- Upright pivot between an arm cuff and the tip of the link that lifts it. The cuff turns 45° each way.
- Cuff foot: printed nylon, a disc 40 mm across and 12 mm thick, on top of the tip. The pin is fixed in it for good, and its hole can be made to suit.
- A stop groove in the foot's underside takes up the ring from 12.1 to 16.9 mm from the axis.
- Link tip: two dry flanged bushes, bore 8 mm, 16 mm over their flanges.
- Below the tip, a washer 18 mm wide with a 5.3 mm hole holds the pin; it must come off for service.
- Load at proof: 160 N down, and 13.5 N m of tilt where the pin leaves the foot.
- Sweat, dust, −10 to +50 °C.
- Needed: 120 a year.

The bushes fix the journal at 8 mm, and tilt then decides the steel. 13.5 N m on a section modulus of 50 mm³ give 270 MPa, too much for soft stainless 303. The pin is turned from quenched and tempered 420, which also gives the dry bushes a hard surface.

Nylon couldn't hold an 8 mm pin. Over 12 mm of depth, tilt would press it with about 70 MPa at the ends of the hole. A hub 20 mm in diameter brings this down to 28 MPa, and still leaves 2 mm of nylon before the stop groove.

The hub ends in a head, 22 mm wide and 2 mm thick, at the top of the foot. It keeps the cuff from being pulled up off the pin, so the adhesive doesn't carry that alone.

The journal is 7.975 mm in diameter and 16.4 mm long, which gives 0.4 mm of end play over the flanges. Its free end is tapped M5, 10.5 mm deep, for the screw that holds the washer.

CAD program (OpenSCAD, mm):

```openscad
// Swivel pin. Its hub is bonded in; origin where the journal begins, at the foot's underside. Drawn upside down: Z points down, toward the washer.

$fn = 96;
eps = 0.01;

BUSH = [8, 10, 15, 1, 5.5];  // bore, outside, flange, its thickness, length
TIP_T = 14;
FOOT_T = 12;
PIN_HUB = 20;
HUB_HEAD = [22, 2];  // diameter, thickness
PITCH = 0.8;  // M5
JOURNAL_FIT = 0.025;  // comes off a shaft that runs in an ISO 3547 bush (f7)
EDGE = 0.3;  // lead-in at each outside edge

CUFF_PLAY = 0.4;  // along the pin
CUFF_THREAD = [5, 10.5];  // diameter, depth

hub_r = PIN_HUB / 2;
head_r = HUB_HEAD[0] / 2;
head_top = HUB_HEAD[1] - FOOT_T;
journal_r = (BUSH[0] - JOURNAL_FIT) / 2;
journal_l = 2 * BUSH[3] + TIP_T + CUFF_PLAY;

// A blind tapped hole with its drill point, down from the origin.
module tapped(d, depth) {
    core_r = (d - PITCH) / 2;
    drilled = depth + 2.5 * PITCH;  // depth of the drill's full diameter
    rotate_extrude()
        polygon([
            [0, eps],
            [d / 2, eps],
            [d / 2, -depth],
            [core_r, -depth],
            [core_r, -drilled],
            [0, -drilled - core_r / tan(70)]
        ]);
}

// Revolves the half section (radius, z) about Z.
module shaft() {
    rotate_extrude()
        polygon([
            [0, -FOOT_T],
            // head
            [head_r - EDGE, -FOOT_T],
            [head_r, -FOOT_T + EDGE],
            [head_r, head_top - EDGE],
            [head_r - EDGE, head_top],
            // hub
            [hub_r, head_top],
            [hub_r, -EDGE],
            [hub_r - EDGE, 0],
            // journal
            [journal_r, 0],
            [journal_r, journal_l - EDGE],
            [journal_r - EDGE, journal_l],
            [0, journal_l]
        ]);
}

difference() {
    shaft();
    translate([0, 0, journal_l])
        tapped(CUFF_THREAD[0], CUFF_THREAD[1]);
}
```
